The shaft that opens a circuit breaker's three poles has to be caught softly at the end of its swing. A lever on it must drive a hydraulic shock absorber and also pull a small reset link. Sizes are from the shaft's axis, with the poles open.

- The shaft is 25 mm thick and turns 45 degrees. The lever must never slip on it.
- The absorber lies level, 35.7 mm below the axis. Its plunger face, 11 mm across, ends 19 mm ahead of the axis after a stroke of 9.5 mm.
- It takes 21 J in that stroke and wants no side load.
- The link hangs on a 5 mm pin, 5.7 mm behind the axis and 21.3 mm above it, and needs some 40 N.
- Sideways from the absorber's axis, a frame stands 10 mm away and the link 5.3 mm.
- 10,000 openings; 600 levers a year.

21 J over 9.5 mm means 2.2 kN on average at the plunger. The lever is a flat piece of 10 mm S355, laser cut and welded to the shaft, because a key or clamp could work loose under these blows. The weld must lie only on the side toward the frame, as a 3 mm fillet all round. On the other side the link runs 0.3 mm from the lever and passes 1.9 mm above the shaft, so a bead there would jam it. The absorber's 79 N m (2.2 kN at 35.7 mm) load this one fillet with some 38 MPa, and the push itself adds 13 (2.2 kN on 167 mm²). It bears these 51 MPa easily.

Its nose is round, with a radius of 14 mm, and swings almost evenly to both sides of the lowest point under the shaft. In the last 5 mm of the stroke the contact therefore stays within 0.4 mm of the absorber's axis, and the plunger is pushed at its middle. In the first 4.5 mm, though, the arm leans the other way, and its straight front edge pushes the plunger's upper rim, some 5 mm off the axis. Nor is the plunger free of side load: the lever turns 17 degrees and slides 3.7 mm over the face, and even greased, with a friction of 0.1, it presses 0.2 kN sideways. On a bare absorber this misses the wish for no side load: the push leans 6 degrees, more than small absorbers usually bear. The nose is therefore greased, and the absorber's designer is asked for a side-load adapter, a guided plunger before the absorber's own that keeps the sideways push and the 11 N m of the off-centre start (2.2 kN at 5 mm) off the rod. Its face is to be at most 11 mm across, the adapter less than 20 mm to clear the frame, and the absorber is to move forward to make room for it, so that the adapter's face ends at the same 19 mm. The lever then meets it without a change of shape.

The arm is 28 mm wide. Where it leaves the shaft, 2.2 kN at 23 mm bends it with 39 MPa (1307 mm³), so a peak well above the average does no harm.

A short second arm holds the link's pin in a reamed 5 mm hole, with 4.5 mm of steel outside it. Both jobs share one hub, which leaves about 6 mm round the shaft. The lever is zinc plated together with the shaft.

The part in CadQuery (millimetres):

```python
"""Damper lever. Welded on the main shaft: its nose meets the shock absorber, and its short arm works the reset link.
Drawn flat about the shaft's axis: x runs to the back and y up. z = 0 is the face toward the frame, and the absorber's axis lies at half the thickness."""

import math
import cadquery as cq

O = (0, 0)


def polar(centre, radius, angle):
    return centre[0] + radius * math.cos(math.radians(angle)), centre[1] + radius * math.sin(math.radians(angle))


def heading(a, b):
    return math.degrees(math.atan2(b[1] - a[1], b[0] - a[0]))


def rel(point, origin):
    return point[0] - origin[0], point[1] - origin[1]


MAIN = (112, 292)
MAIN_D = 25
CORE_T = 10
DAMPER_NOSE = polar(MAIN, 36, -98)
DAMPER_NOSE_R = 14
RESET_PIN = polar(MAIN, 22, 75)


def lever(hub_radius, thickness, *arms):
    """A hub at the origin with straight, round-ended arms: (end, half width)."""
    body = cq.Workplane("XY").circle(hub_radius).extrude(thickness)
    for end, half in arms:
        arm = (
            cq.Workplane("XY")
            .center(end[0] / 2, end[1] / 2)
            .slot2D(math.hypot(*end) + 2 * half, 2 * half, heading(O, end))
            .extrude(thickness)
        )
        body = body.union(arm)
    return body


pin = rel(RESET_PIN, MAIN)

result = (
    lever(19, CORE_T, (rel(DAMPER_NOSE, MAIN), DAMPER_NOSE_R), (pin, 7))
    .faces(">Z")
    .workplane(origin=(0, 0, CORE_T))
    .hole(MAIN_D + 0.1)
    .pushPoints([pin])
    .hole(5)
)
```
